This door closes the service opening in the left flank of an outdoor sweeping robot; 80 are needed a year. With y rearward and z up from the road, the opening runs from y 278 to 900 and z 644 to 1044 mm, its upper front corner cut off from about (292, 874) to (461, 1032). A hollow seal 11 mm wide lies round the opening and pushes back with 40 N/m when the door's inner face stands 3 mm off the flank. Two hinges have their pins at y 954, z 736 and 958; their 50 mm high flaps are bonded inside, from y 917 rearward. A 19 mm lock barrel passes through at (477, 922). A 19 mm square stiffening tube is bonded inside, centred on z 666 and z 893 and joined by an upright near y 315. Sun, rain and frost reach the door.

A weatherproof panel about 680 × 430 mm at 80 a year suits vacuum forming: one simple tool, then a router for the outline. I choose ASA, which stands sunlight, at 4 mm.

The outline laps the opening by 14 mm, which covers the 11 mm seal. At the rear it runs on to y 946, so that the hinge flaps have a flat face to bond to, 8 mm short of the pins.

A flat sheet this size would drum and look wavy. I sink a field 6 mm deep into it, with sides at 45° that leave the tool easily and a rounded rim. The field lies between z 692 and about 872, clear of both runs of the stiffening tube, and ends at y 897, so its back drops into the opening and not onto the flank. The lock gets a 19.5 mm hole, drilled after forming.

The model, in CadQuery:

```python
"""Left door."""

import cadquery as cq

PANEL = 4
BODY_X = 460
DOOR = [(264, 630, 12), (278, 880, 260), (455, 1046, 280), (760, 1058, 900), (946, 1058, 12), (946, 630, 12)]
DOOR_FIELD = [(400, 692, 25), (400, 848, 25), (640, 872, 900), (897, 850, 35), (897, 692, 35)]
DOOR_GAP = 3
LOCK_AT = (477, 922)
HINGE_AT = (BODY_X + DOOR_GAP + PANEL, 954)


def at_x(x):
    """Workplane with (y, z) coordinates; it extrudes toward +x."""
    return cq.Workplane("YZ", origin=(x, 0, 0))


def outline(corners, x, grow=0):
    """A wire at x through corners (u, v, radius), grown all round."""
    face = cq.Face.makeFromWires(cq.Wire.makePolygon([cq.Vector(u, v, 0) for u, v, _ in corners], close=True))
    for u, v, radius in corners:
        corner = min(face.Vertices(), key=lambda p: (p.Center() - cq.Vector(u, v, 0)).Length)
        face = face.fillet2D(radius, [corner])
    wire = face.outerWire()
    if grow:
        wire = wire.offset2D(grow, "arc")[0]
    return wire.moved(at_x(x).plane.location)


def door_form(w):
    """The door's sheet as it lies on the forming tool, with its sunken field."""
    top = HINGE_AT[0] - w
    field = cq.Solid.makeLoft([outline(DOOR_FIELD, top + rise, rise + 0.41 * w) for rise in (-6, 2)])
    form = (
        cq.Workplane("XY", origin=(top - 30, 230, 600))
        .box(30, 750, 490, centered=False)
        .cut(cq.Workplane(obj=field))
    )
    rim = form.faces(">X").val().innerWires()[0].Edges()
    return form.newObject(rim).fillet(8 - w)


def make_left_door():
    blank = at_x(BODY_X - 20).add(outline(DOOR, BODY_X - 20)).toPending().extrude(40)
    lock_hole = at_x(BODY_X).pushPoints([LOCK_AT]).circle(19.5 / 2).extrude(20)
    return door_form(0).cut(door_form(PANEL)).intersect(blank).cut(lock_hole)


result = make_left_door()
```
